Later in a buoy's life someone will want to run an extra sensor lead down a tower leg, and it needs something to hold it in place. The leg is aluminium angle, 60 by 60 by 5 mm, leaning 31 degrees, with its open side facing inward. We want a guide in that inner corner at two heights, 40 a year, through which a lead can be threaded with its plug on, up to 30 mm across. It carries only the lead, in wind and salt spray, and must not chafe it.

The leg already makes two sides of a closed guide, so the part only has to supply the other two. It is a 5 mm rod with a single right-angle bend and sides of 40 mm, and each end stands square on one flange, where a small weld holds it.

The space inside is 37.5 mm from each flange, enough for a 30 mm plug. The ends land 45 mm from the leg's outer corner, which leaves 12.5 mm of flange beyond the rod for the weld.

Round rod has no edge to chafe a lead, and the bend's 20 mm radius keeps the corner smooth. A thin lead still has room to swing and rub, so once threaded it is fixed to the rod with a cable tie at both heights. The rod is 6061 in the T4 temper, which bends with less risk of cracking than T6; the lead's weight doesn't need the extra strength. It welds to the leg without mixing metals and is painted with it.

CAD program (CadQuery, mm):

```python
"""Cable loop. Bridges the inside of the rear leg, square on both flanges, and guides a lead that is run down it later."""

import cadquery as cq

loop_d = 5
loop_side = 40
loop_bend = 20

path = (
    cq.Workplane("YZ")
    .moveTo(0, 0)
    .lineTo(0, loop_side - loop_bend)
    .tangentArcPoint((-loop_bend, loop_bend), relative=True)
    .lineTo(-loop_side, loop_side)
)

loop = cq.Workplane("XY").circle(loop_d / 2).sweep(path)

result = loop
```
